When a robot arm swings past its working range of 90 degrees to either side, a soft stop must catch it at about 92 degrees. The stop sits on a flat vertical face, 35 mm high, with four M2.5 threads at ±13 mm across and ±4 mm in height from its middle. The arm's axis stands 52 mm in front of that face and 43.5 mm to the side of that middle. The arm's flank runs 44.5 mm from its axis, narrows toward the tip by 0.7 degrees and covers the stop's whole height. Contact is slow, but the motor may then push with its full 55 N m. There is some grease about. Each robot has two, so 300 a year.

Hard polyurethane gives a little and springs back, and grease does not harm it. At 300 a year a mould isn't worth making, so the pads are milled from sheet.

The thickness sets the angle. With 6 mm, the flank passes with at least 1.5 mm to spare inside the working range and meets the pad's outer edge at about 92 degrees.

The pad is 35 by 17 mm. The flank meets it at a slant, so only its outer part bears. With a modulus of about 50 MPa for the polyurethane, the full 55 N m presses the outer edge in by 0.8 mm, and the flank then lies on the outer 22 mm. The push is centred 53 mm from the arm's axis, so it is 55 / 0.053 = 1.04 kN; over the roughly 330 mm² left there beside the screw pockets that is 3.2 MPa on average, and about 7 MPa at the edge. Hard polyurethane springs back from that.

Four M2.5 cap screws hold it through 2.9 mm holes. Their 5 mm pockets leave a 1.5 mm floor, so the heads lie 2 mm below the surface. That 2 mm is all the pad may give before metal meets metal, which is why it suits slow contact only.

The part in CadQuery (millimetres):

```python
"""Stop pad."""

import cadquery as cq

SIDES = (-1, 1)
STOP_W, STOP_H, STOP_T, STOP_HOLES = 35, 17, 6, [(s * 13, t * 4) for s in SIDES for t in SIDES]
HOLE, COUNTERBORE = 2.9, 5  # M2.5 cap screws
GRIP = 1.5  # the clamped length

pad = (
    cq.Workplane("XZ")
    .rect(STOP_W, STOP_H)
    .extrude(STOP_T)
    .edges("|Y")
    .fillet(2)
    .faces("<Y")
    .workplane()
    .pushPoints(STOP_HOLES)
    .cboreHole(HOLE, COUNTERBORE, STOP_T - GRIP)
)

result = pad
```
